Styli of a measuring machine are calibrated on a ceramic sphere of 30 mm diameter, and this part holds it out from a steel knuckle, a ball of 42 mm diameter tapped M6, 11 mm deep, along an axis that leans 40° from vertical. The sphere's centre lies 49 mm from the knuckle's surface, and the sphere has a blind hole 8 mm across and 8 mm deep that faces the knuckle. Probing pushes with up to 1 N from any side and may move the sphere by no more than 0.5 µm, styli need to reach as much of it as possible, and 300 are wanted a year.

Stiffness and access pull against each other. A stem 7.9 mm thick all the way would leave the sphere free, but 1 N would bend it by 49³ / (3 × 210,000 × 191) mm, or 1 µm. So the stem is 18 mm thick up to 16 mm from the ball's crown, and a cone then narrows to 7.9 mm at 30 mm. Even if all 33 mm beyond the thick part were slim, the stem's bending would move the sphere only 0.3 µm.

The slim end enters the sphere's hole by 8 mm with 0.05 mm all round for adhesive.

At the other end an M6 stud is turned in one piece with the stem, and reaches 9 mm into the knuckle's 11 mm of thread. A flat shoulder would bear only round the mouth of that thread, a ring of 3 mm radius. That is strong enough for a moment of 49 N mm, but not stiff enough: the steel on both sides of the ring would let the stem tilt by at least 2 × 3 × 0.91 × 49 / (4 × 210,000 × 3³), or 0.000012 rad, which moves the sphere 0.6 µm before the stem itself bends, and so misses the 0.5 µm.

So the shoulder's face has a recess 16 mm across and 2 mm deep round the stud, and bears on the ball in a ring of 8 mm radius. The same sum then gives only 0.03 µm. It takes the ring for a full disc, and a thin ring is softer, so 0.1 µm is allowed for the tilt. With the 0.3 µm of bending the sphere moves 0.4 µm, which meets the 0.5 µm.

That ring lies 1.6 mm below the ball's crown, so the thick part is 17.6 mm long. A relief 4.6 mm across runs from the recess's floor to 2 mm beyond the shoulder, which lets the shoulder screw right home and leaves 5.4 mm of thread on the stud. Inside the recess the relief is cut with a hooked face-grooving tool, which reaches in past the thread.

Free-cutting steel suits a part turned in two chuckings, and blackening protects it.

The model, in CadQuery:

```python
"""Sphere stem."""

import cadquery as cq

KNUCKLE_D = 42
SPHERE_D = 30
SPHERE_REACH = 70
STEM_M, STEM_STUD, STEM_RELIEF_D, STEM_RELIEF = 6, 9, 4.6, 3.6  # stud and relief end this far below the knuckle's crown
STEM_RECESS_D, STEM_RECESS = 16, 2  # the shoulder bears on the knuckle round the recess's edge

tip = min(0.12 * STEM_M, 0.6)
end = SPHERE_REACH - KNUCKLE_D / 2 - SPHERE_D / 2
seat = ((KNUCKLE_D / 2) ** 2 - (STEM_RECESS_D / 2) ** 2) ** 0.5 - KNUCKLE_D / 2  # the shoulder's level, from the knuckle's crown

stud = [
    (0, -STEM_STUD),
    (STEM_M / 2 - tip, -STEM_STUD),
    (STEM_M / 2, tip - STEM_STUD),
    (STEM_M / 2, -STEM_RELIEF),
    (STEM_RELIEF_D / 2, -STEM_RELIEF),
    (STEM_RELIEF_D / 2, seat + STEM_RECESS),
]
recess = [(STEM_RECESS_D / 2, seat + STEM_RECESS), (STEM_RECESS_D / 2, seat)]

result = (
    cq.Workplane("XZ")
    .polyline([*stud, *recess, (9, seat), (9, 16), (3.95, end - 4), (3.95, end + 8), (0, end + 8)])
    .close()
    .revolve(360, (0, 0, 0), (0, 1, 0))
)
```
